Our drone's GPS mast folds forwards on a pin, and this part locks it upright. It's worked by bare fingers. Heights are from the top plate.

- The pin is at 10.05 mm.
- The fixed post is 9.9 mm across and ends at 13 mm. It rises from a 14 mm shoulder at 7 mm.
- The mast's stem carries an M8 x 1.25 external thread from 17.3 to 30 mm. A 4 mm rod continues above.

When locked, the part must bridge post and stem without rattling. When released, it must stay on the stem and let the mast fold the full 90° past the shoulder. A 10 N knock can come from any side, 118 mm up. A compass sits at the top of the mast. Quantity 3,000 a year.

I make a threaded sleeve that screws down over the joint, turned from 6061-T6 so that the compass isn't disturbed. Bore, seat and thread are cut in one chucking, which keeps post and stem in line.

The 10 mm skirt fits the 9.9 mm post and covers 6 mm of it. The lower rim lands on the shoulder, so tightening takes up the play. A knock gives 10 x 111 = 1.11 N m there. With the rim 6.7 mm from the axis, that pulls the thread with about 165 N, which is little for about 6 mm of engaged M8.

To release, the collar goes up 8.5 turns, or 10.6 mm. Its rim is then about 7.6 mm from the pin and swings past the shoulder's 7 mm radius, still on the thread.

It is 17 mm long and 14 mm across, enough for two fingers, and its top 4 mm taper.

The model, in CadQuery:

```python
"""Mast collar."""

import cadquery as cq

MAST_D = 14
MAST_SHOULDER = 7
POST_D = 10
STEM_D = 8
STEM_Z = 17.3
COLLAR_TOP = 24
COLLAR_CONE = 4


def spin(points):
    """Returns the body of revolution of an (r, z) outline."""
    return cq.Workplane("XZ").polyline(points).close().revolve(360, (0, 0, 0), (0, 1, 0))


def collar_outline():
    r, skirt = MAST_D / 2, POST_D / 2
    return [(skirt + 0.3, MAST_SHOULDER), (r - 0.3, MAST_SHOULDER), (r, MAST_SHOULDER + 0.3), (r, COLLAR_TOP - COLLAR_CONE), (skirt + 0.2, COLLAR_TOP),
            (STEM_D / 2, COLLAR_TOP), (STEM_D / 2, STEM_Z - 1), (skirt, STEM_Z - 1), (skirt, MAST_SHOULDER + 0.3)]


result = spin(collar_outline())
```
